The satellite antenna of a paddy robot stands on the lid of its control box and needs a weatherproof cover that radio passes through.

Datum: the lid's top face, on the antenna's axis.
- Antenna 44 mm across and 76 high, on a metal plate 90 mm across and 1 thick.
- At least 15 mm of air round the antenna and 25 above it.
- Eight M3 screws on a 114 mm circle, the first at 22.5 degrees.
- A sponge ring, 102.4 to 121.6 mm across and 3 thick, seals on the lid and round the screws; it works at 2 mm.
- A second cover's flange begins 70 mm from the axis.
- The lid of the box behind comes to rest against its side when open.
- Its own lid opens forward through 151 degrees, until the crown rests on a cleat on the deck. The lid and all it carries weigh about 0.4 kg.
- IP67, sun, rain, mud.
- 50 a year.

Metal is ruled out by the radio, and 50 a year doesn't call for a mould, so this is an ASA print, painted to close its pores.

The body tapers from 104 mm at the foot to 88 at 101 mm height, with walls of about 1.7 mm. That is thin for the signal, and the round form stiffens it where the other lid leans. A shallow crown rises to 113 mm, so water runs off, and leaves some 30 mm of air over the antenna. With the lid laid down by hand, it bears at most 4 N on the cleat; even a flat disc as wide and thick would see only some 4 MPa, about a tenth of ASA's strength. A lid let go upright is another matter: its weight drops some 80 mm and lands with 0.3 J. Stopped within 5 mm, that is some 60 N on average, and such a disc would see some 60 MPa, more than ASA bears. So the crown may crack. A first print must take that fall before the batch is made; if it cracks, a cord from lid to box must catch the lid just short of the cleat.

The flange is 124 mm across and 5 mm thick, inside the 140 mm that the neighbour allows. Its underside has a recess 2 mm deep for the 3 mm sponge. The screws pull down until the recess's lips meet the lid, so the squeeze is always a third, however hard someone tightens.

The mouth is 91 mm, just clear of the antenna's plate, and widens above at about 45 degrees. Printed on its flange, the cone needs supports under the crown and in the recess.

The part in FreeCAD (millimetres):

```python
"""Cone. Radome of the satellite antenna."""

import FreeCAD as App
import Part
from FreeCAD import Vector
from math import cos, radians, sin

CLEAR = {2.2: 2.6, 2.9: 3.3, 3: 3.4, 4: 4.5, 4.2: 4.6, 5: 5.5, 6: 6.6}  # clearance holes
CONE_D, CONE_TOP_D, CONE_H, CONE_CROWN, CONE_FLANGE, CONE_PCD, CONE_FLANGE_T = 104, 88, 101, 12, 124, 114, 5
GASKET_SET = 2
CONE_SEAT = (122, 102)
GROUND_D = 90


def polar(r, angle):
    return r * cos(radians(angle)), r * sin(radians(angle))


def circle_of(d, count, start=0):
    return [polar(d / 2, start + 360 * k / count) for k in range(count)]


def turned(profile):
    """A half section (r, z), revolved about z."""
    points = [Vector(r, 0, z) for r, z in profile]
    face = Part.Face(Part.makePolygon(points + points[:1]))
    return face.revolve(Vector(0, 0, 0), Vector(0, 0, 1), 360)


def tube(d, inside, z0, z1):
    return turned([(inside / 2, z0), (d / 2, z0), (d / 2, z1), (inside / 2, z1)])


def rim(shape, r, z):
    """The circular edges of radius r about the z axis, at height z."""
    return [e for e in shape.Edges
            if isinstance(e.Curve, Part.Circle)
            and abs(e.Curve.Radius - r) < 0.01
            and abs(e.Curve.Center.z - z) < 0.01]


CONE_HOLES = circle_of(CONE_PCD, 8, 22.5)

foot, top, mouth = CONE_D / 2, CONE_TOP_D / 2, GROUND_D / 2 + 0.5
cone = turned([
    (0, CONE_H + CONE_CROWN), (top, CONE_H), (foot, CONE_FLANGE_T), (CONE_FLANGE / 2, CONE_FLANGE_T),
    (CONE_FLANGE / 2, 0), (mouth, 0), (mouth, CONE_FLANGE_T),
    (foot - 2.1, CONE_FLANGE_T + 5), (top - 1.6, CONE_H - 1.4), (0, CONE_H + CONE_CROWN - 1.8),
])
cone = cone.makeFillet(2, rim(cone, top, CONE_H) + rim(cone, foot, CONE_FLANGE_T))
cone = cone.cut(tube(*CONE_SEAT, 0, GASKET_SET))
for x, y in CONE_HOLES:
    cone = cone.cut(Part.makeCylinder(CLEAR[3] / 2, CONE_FLANGE_T, Vector(x, y, 0)))

result = cone
Part.show(result)
```
